This is the lower frame of a placing module, 1,200 a year. Sizes run from the module's middle (x), front plane (y) and the floor (z). It stands on a deck at z 450, located by a groove 40 wide and 5 deep that ends at y 370, with an M12 thread at x 0, y 1465. Equal beds stand at 650 pitch. The gantry's beam sits at z 1220 on M8 screws at x ±304, y 46 and x 36, y 1505. Feeders and conveyor stand at z 740; below them a cutter blade 600 wide slides on z 728, between y 250 and 470. Boards cross sideways at z 900, y 575 to 1185, and spent tape drops through at y 402 to 448. Electronics 220 wide go in from behind, up to y 1550. The gantry pushes with 416 N along y, at z 1250. At the line's end a cover is screwed to the bed's side at x 324, with M5 at y 52, z 965 and 1205, at y 285, z 638 and at y 1490, z 600. The bare bed is handled with slings.

Stiffness and damping matter here, not strength. The gantry's 416 N acts 510 mm above the table, and the rear column's two side walls alone carry that at about 2 MPa. So I use grey iron, sand cast as a hollow box with 12 mm walls and a 20 mm table. Two front posts and the column, open to the back for the electronics, hold the beam, and the sides between them stay free for boards. Three windows in each side take the slings.

The frame is 636 wide. Only its side bosses reach 648, which leaves 2 mm between beds and little to mill. Sole, table, tops and back have 5 mm of stock. A tongue 39.8 wide and 4 high fits the deck's groove and butts on its end, so one M12 screw at the back is enough to fix the place. The blade's pocket is 12 deep, with 0.1 of play on each side.

The model, in CadQuery:

```python
"""Wide bed."""

import cadquery as cq

DOWN, FRONT, LEFT = (0, 0, -1), (0, -1, 0), (-1, 0, 0)
SIDES = (-1, 1)


class Bolting:
    """Like screws that point one way: thread, length, the thickness that they clamp, and the seats of their heads."""

    def __init__(self, d, length, grip, way, seats):
        self.d, self.length, self.grip, self.way, self.seats = d, length, grip, way, seats

    def at(self, place):
        origin = place.toTuple()[0]
        tip = (place * cq.Location(self.way)).toTuple()[0]
        way = tuple(round(b - a, 6) for a, b in zip(origin, tip))
        return Bolting(self.d, self.length, self.grip, way, [(place * cq.Location(s)).toTuple()[0] for s in self.seats])


WIDE = 650
MODULE_GAP, FRAME_INSET, DEPTH = 5, 4.5, 1550
BOSS_GAP = 2  # between the side bosses of neighbouring beds
SHEET = 2
PANEL = 1.5
CLEARANCE = {3: 3.4, 4: 4.5, 5: 5.5, 6: 6.6, 8: 9, 12: 13.5}
BASE_TOP = 450
WASTE_Y = (402, 448)  # the spent tape falls through here
CAST_WALL, TABLE_Z, POST_T, POST_Y, COLUMN_Y = 12, 740, 24, (26, 65), 1430
DRAFT = 1
CAST_FILLET = 5
IRON_STOCK = 5
TABLE_T = 20
BEAM_Z = (1220, 1330)
END_BOSSES = [(52, 1205), (52, 965), (285, 638), (1490, 600)]
STATION_Y = 501  # the middle of parts camera and nozzle station
LOOP_X = (-70, -34)
LANE_Y = 575
BOARD_T = 1.6
FOOT_T = 10
END_PLATE_Y = 646
LIFT_Y = 300
STATION_X = (44, 134)
SHEAR_Z = 728
HOOD_T = 4
DOOR_Z = (925, 1172)
DOOR_PIVOT = (16, 1158)


def frame_half(size):
    return (size - MODULE_GAP) / 2 - FRAME_INSET


def boss_half(size):
    return (size - BOSS_GAP) / 2


def both(half, middle=0):
    return middle - half, middle + half


def along(point, way, distance):
    return tuple(p + w * distance for p, w in zip(point, way))


def outline(*corners):
    """A closed sketch through (u, v) or (u, v, corner radius)."""
    sketch = cq.Sketch().face(cq.Wire.makePolygon([cq.Vector(c[0], c[1], 0) for c in corners], close=True))
    for u, v, radius in (c for c in corners if len(c) > 2 and c[2]):
        sketch = sketch.vertices(cq.selectors.NearestToPointSelector((u, v, 0))).fillet(radius).reset()
    return sketch


def rect(us, vs, radius=0):
    return outline((us[0], vs[0], radius), (us[1], vs[0], radius), (us[1], vs[1], radius), (us[0], vs[1], radius))


def disc(centre, d):
    return cq.Sketch().push([centre]).circle(d / 2).reset()


def prism(axis, span, *sketches, draft=0):
    """Extrudes sketches over a span of an axis, narrowing from its start to its end by the draft.

    Their (u, v) are (y, z) for X, (x, z) for Y and (x, y) for Z."""
    start, end = span
    plane, origin, sign = {"X": ("YZ", (start, 0, 0), 1), "Y": ("XZ", (0, start, 0), -1), "Z": ("XY", (0, 0, start), 1)}[axis]
    return cq.Workplane(plane, origin=origin).placeSketch(*sketches).extrude(sign * (end - start), taper=draft)


def block(xs, ys, zs):
    return cq.Workplane("XY", origin=(min(xs), min(ys), min(zs))).box(*(abs(b - a) for a, b in (xs, ys, zs)), centered=False)


def drill(starts, way, d, depth):
    """The bores to cut, from their starts."""
    bores = [cq.Solid.makeCylinder(d / 2, depth, cq.Vector(*start), cq.Vector(*way)) for start in starts]
    return cq.Workplane(obj=cq.Compound.makeCompound(bores))


def clear(b):
    """Clearance holes."""
    return drill(b.seats, b.way, CLEARANCE[b.d], b.grip)


def thread_depth(bolting):
    return bolting.length - bolting.grip + bolting.d / 2


def tap(b):
    return drill([along(s, b.way, b.grip) for s in b.seats], b.way, b.d, thread_depth(b))


BED_BOLTS = Bolting(12, 30, CAST_WALL, DOWN, [(0, 1465, BASE_TOP + CAST_WALL)])
REAR_BOLT_Z = 1000
BOARD_SEAT_Y = COLUMN_Y + CAST_WALL + 8
BOARD_MID_Z = 1105
AMPLIFIER_BOLTS = Bolting(5, 12, 3, FRONT, [(0, BOARD_SEAT_Y + 3, 958)])
BOARD_AT = cq.Location((0, BOARD_SEAT_Y, BOARD_MID_Z), (1, 0, 0), -90)
BOARD_BOLTS = Bolting(3, 10, BOARD_T, DOWN, [(side * 74, side * 44, BOARD_T) for side in SIDES])
PALLET_BOLTS = Bolting(8, 30, 17, DOWN, [(-88, 60, TABLE_Z + 17), (88, 310, TABLE_Z + 17)])
CAMERA_BOLTS = Bolting(6, 16, 8, DOWN, [(33, STATION_Y, TABLE_Z + 8)])
STATION_BOLTS = Bolting(6, 16, 8, DOWN, [(sum(STATION_X) / 2, STATION_Y - 8, TABLE_Z + 8)])
LANE_AT = cq.Location((0, LANE_Y, TABLE_Z))
RAIL_BOLTS = Bolting(6, 20, FOOT_T, DOWN, [(side * 60, -28, FOOT_T) for side in SIDES])
END_PLATE_BOLTS = Bolting(6, 20, FOOT_T, DOWN, [(side * 60, END_PLATE_Y + 28, FOOT_T) for side in SIDES])
LIFT_BOLTS = Bolting(6, 20, FOOT_T, DOWN, [(0, LIFT_Y + side * 55, FOOT_T) for side in SIDES])
BOARD_POSTS = [(x, y) for x in (-74, 0, 74) for y in (-44, 44)]
SWITCH_REACH = 34
SWITCH_AT = {"door": (SHEET + SWITCH_REACH, 960), "cover": (HOOD_T + SWITCH_REACH, 1195)}  # on the right post, behind each guard's free edge
CABLE_WAY_Z, RISER_Y, PALLET_PLUG = 1000, (1490, 1538), (-42, 500)
TABLE_CABLE_WAYS, CABLE_HOLE = [(0, 180), (0, STATION_Y), PALLET_PLUG], 20
CABLE_WAY_D = 50
SIDE_TAPPED = 14
TRACK_W, TRACK_H, TONGUE_Y = 40, 4, (20, 370)  # the tongue under the bed slides along the deck's groove and butts on its end
KEY_W, KEY_H, RAIL_KEY_Y, STATION_KEY_Y = 8, 3, -6, STATION_Y + 12  # ribs that locate the fixed rail and the nozzle station in grooves of the table
CAMERA_DOWELS, DOWEL = [(-15, STATION_Y - 15, TABLE_Z), (25, STATION_Y + 15, TABLE_Z)], (4, 5)


def beam_bolts(size):
    x = frame_half(size) - 14
    return Bolting(8, 30, 16, DOWN, [(*at, BEAM_Z[0] + 16) for at in ((-x, 46), (x, 46), (36, 1505))])


def rear_bolts(size):
    return Bolting(5, 12, PANEL, FRONT, [(x, DEPTH + PANEL, REAR_BOLT_Z) for x in both(frame_half(size) - POST_T / 2)])


def bed_form(size):
    """The bed's outside as cast, parted at x = 0, with stock on sole, table, tops and back."""
    half, s, lug_z = frame_half(size), IRON_STOCK, DOOR_PIVOT[1] + 10
    table, top = TABLE_Z + s, BEAM_Z[0] + s
    profile = outline((0, BASE_TOP - s, 6), (DEPTH + s, BASE_TOP - s, 4), (DEPTH + s, top, 4), (COLUMN_Y, top, 4), (COLUMN_Y, table, 14), (220, table, 14), (220, 850, 20),
                      (POST_Y[1], 920, 20), (POST_Y[1], top, 4), (POST_Y[0], top, 4), (POST_Y[0], lug_z, 7), (6, lug_z, 10), (6, 1010, 20), (0, 990, 20))
    part = cq.Workplane()
    for side in SIDES:
        part = part.union(prism("X", (side * half, 0), profile, draft=-DRAFT))
        part = part.union(prism("X", (side * half, side * (size / 2 + s)), *[disc(at, 24) for at in END_BOSSES], draft=3))
    return part


def bed_rooms(size, reach=12):
    """What cores keep open: the box with its windows, the electronics bay, and the room between the posts."""
    half, floor, roof = frame_half(size), BASE_TOP + CAST_WALL, TABLE_Z - TABLE_T
    span, below, above = half - POST_T, BASE_TOP - reach, TABLE_Z + reach
    part = prism("Y", (CAST_WALL, DEPTH + reach), rect(both(half - CAST_WALL), (floor, roof), 8)).faces("<Y").edges().fillet(CAST_FILLET)
    part = part.cut(prism("X", both(half), outline((200, roof), (220, roof - 12), (470, roof - 12), (490, roof))))
    bay = prism("Y", (COLUMN_Y + CAST_WALL, DEPTH + reach), rect(both(span), (TABLE_Z, BEAM_Z[0] - 25), 8)).faces("<Y").edges().fillet(CAST_FILLET)
    bay = bay.cut(prism("Y", (COLUMN_Y + CAST_WALL, BOARD_SEAT_Y + 4), *[disc((x, BOARD_MID_Z - y), 12) for x, y in BOARD_POSTS],
                        *[rect(both(100), both(10, z), 5) for z in (775, 958)], draft=8))
    part = part.union(bay)
    for side in SIDES:
        part = part.union(prism("X", (side * span, side * (half + reach)), *[rect((y, y + 280), (510, 680), 40) for y in (380, 750, 1120)], draft=3))
    return (
        part
        .union(prism("Z", (below, floor), rect(both(span - 4), WASTE_Y, 10), *[rect(both(span - 30), (y, y + 380), 40) for y in (540, 1000)]))
        .union(prism("Z", (roof - 20, above), rect(both(span - 4), WASTE_Y, 10), *[rect(both(span - 40), ys, 30) for ys in ((610, 780), (970, 1190), (1310, 1400))]))
        .union(prism("Z", (roof, TABLE_Z), outline((-100, DEPTH + reach), (-100, DEPTH - 28, 8), (-40, DEPTH - 28, 8), (-40, DEPTH + reach))))
        .union(prism("Z", (BEAM_Z[0] - 25, BEAM_Z[0] + reach), rect(LOOP_X, RISER_Y, 6)))
        .union(prism("Y", (-reach, 240 + reach), outline((-span, BEAM_Z[0] + reach), (-span, TABLE_Z + IRON_STOCK, 5), (span, TABLE_Z + IRON_STOCK, 5), (span, BEAM_Z[0] + reach))))
    )


def bed_seats(size):
    """The milled faces: the box that is cleared in front of each."""
    half, out = frame_half(size), 25
    xs, ys, zs = both(half + out), (-out, DEPTH + out), (BASE_TOP - out, BEAM_Z[0] + out)
    return [(xs, (222, COLUMN_Y - 22), (TABLE_Z, TABLE_Z + out)), (xs, ys, (BEAM_Z[0], zs[1])), (xs, (DEPTH, ys[1]), zs),
            (xs, ys, (zs[0], BASE_TOP - TRACK_H)), (xs, (-out, SHEET), (DOOR_Z[0] - 5, 1020)),
            ((xs[0], -boss_half(size)), ys, zs), ((boss_half(size), xs[1]), ys, zs)]


def bed_pockets(size):
    """Outline and floor of the seats for pallet, moving blade, fixed blade and cutter cylinder, of the clamp cylinder's window, and of the grooves for fixed rail and nozzle station."""
    half = blade_half(size) + 0.1
    grooves = [(both(size / 2 + KEY_W), LANE_Y + RAIL_KEY_Y), ((STATION_X[0] - 3.1, STATION_X[1] + 3.1), STATION_KEY_Y)]
    slide_way = outline(*blade_back(half, BLADE_LEG_W + 2, 9, 8), *[(x, FIXED_BLADE_Y[1] + 9, 8) for x in (half, -half)])
    return [(rect(both(frame_half(size) - POST_T - 0.2), (-60, 280), 32), TABLE_Z), (slide_way, SHEAR_Z),
            (rect(both(half), FIXED_BLADE_Y, 5), FIXED_BLADE_Z[0]), (rect(both(CUTTER_HALF + 0.1), (CUTTER_CASE_Y[0], MOVING_BLADE_Y[0]), 5), CUTTER_CASE_Z[0]),
            (clamp_cylinder_section(LANE_Y, 0.5), TABLE_Z - TABLE_T - 5), *[(rect(xs, both(KEY_W / 2 + 0.05, y), 3), TABLE_Z - KEY_H - 0.5) for xs, y in grooves]]


def tongue():
    return rect(both(TRACK_W / 2 - 0.1), TONGUE_Y, 12)


def door_relief(size, side):
    """Clears the door's fold at a post's corner."""
    half = frame_half(size)
    return outline((side * (half - 12), -2), (side * (half + 2), -2), (side * (half + 2), 12))


def bay_seat():
    return rect(both(115), (752, 1175), 20)


def bed_bolts(size):
    return [beam_bolts(size), AMPLIFIER_BOLTS, BOARD_BOLTS.at(BOARD_AT), PALLET_BOLTS, CAMERA_BOLTS, STATION_BOLTS, CUTTER_BOLTS, blade_bolts(size),
            rear_bolts(size), *[bolts.at(LANE_AT) for bolts in (RAIL_BOLTS, END_PLATE_BOLTS, LIFT_BOLTS)]]


def clamp_cylinder_section(y=0, play=0):
    return rect(both(21 + play), both(46 + play, y + LIFT_Y), 6)


MOVING_BLADE_Y = (348, 420)
BLADE_LEG_Y, BLADE_LEG_W = 250, 24
FIXED_BLADE_Y = (WASTE_Y[1] - 8, 470)
FIXED_BLADE_T = 7.9
SHEAR_GAP = 0.04
FIXED_BLADE_Z = (SHEAR_Z - SHEAR_GAP - FIXED_BLADE_T, SHEAR_Z - SHEAR_GAP)
CUTTER_HALF = 26
CUTTER_CASE_Y = (222, 334)
CUTTER_CASE_Z = (SHEAR_Z - 6, SHEAR_Z + 18)
CUTTER_BOLTS = Bolting(6, 16, 8, DOWN, [(0, CUTTER_CASE_Y[0] + 10, CUTTER_CASE_Z[0] + 8)])


def blade_half(size):
    return frame_half(size) - POST_T + 6


def blade_bolts(size):
    return Bolting(4, 12, 3.5, DOWN, [(x, FIXED_BLADE_Y[1] - 10, FIXED_BLADE_Z[0] + 3.5) for x in both(round(0.6 * blade_half(size)))])


def blade_back(half, leg_w, grow, radius):
    """From left to right: a leg at each end keeps the blade from cocking."""
    toe, heel = BLADE_LEG_Y - grow, MOVING_BLADE_Y[0] - grow
    leg = [(half, toe), (half - leg_w, toe), (half - leg_w, heel)]
    return [(side * x, y, radius) for side in SIDES for x, y in leg[::-side]]


size = WIDE

part = bed_form(size).cut(bed_rooms(size))
for box in bed_seats(size):
    part = part.cut(block(*box))
for pocket, floor in bed_pockets(size):
    part = part.cut(prism("Z", (floor, TABLE_Z + 25), pocket))
sole = (BASE_TOP - TRACK_H, BASE_TOP)
part = part.cut(prism("Z", sole, rect(both(size), (-50, DEPTH + 50))).cut(prism("Z", sole, tongue())))
part = part.cut(prism("Y", (BOARD_SEAT_Y, DEPTH), bay_seat()))
part = part.cut(prism("Z", (TABLE_Z - 35, TABLE_Z), *[disc(at, CABLE_HOLE) for at in TABLE_CABLE_WAYS]))
part = part.cut(drill([(0, COLUMN_Y + CAST_WALL, CABLE_WAY_Z)], FRONT, CABLE_WAY_D, 2 * CAST_WALL))
for side in SIDES:
    part = part.cut(prism("Z", (DOOR_Z[0] - 5, BEAM_Z[0]), door_relief(size, side)))
    part = part.cut(drill([(side * frame_half(size), *DOOR_PIVOT), *[(side * boss_half(size), *at) for at in END_BOSSES]], (-side, 0, 0), 5, SIDE_TAPPED))
part = part.cut(drill([(frame_half(size), *at) for at in SWITCH_AT.values()], LEFT, 6, POST_T))
part = part.cut(drill(CAMERA_DOWELS, DOWN, DOWEL[0], 2 * DOWEL[1]))
part = part.cut(clear(BED_BOLTS))
for bolts in bed_bolts(size):
    part = part.cut(tap(bolts))

result = part
```
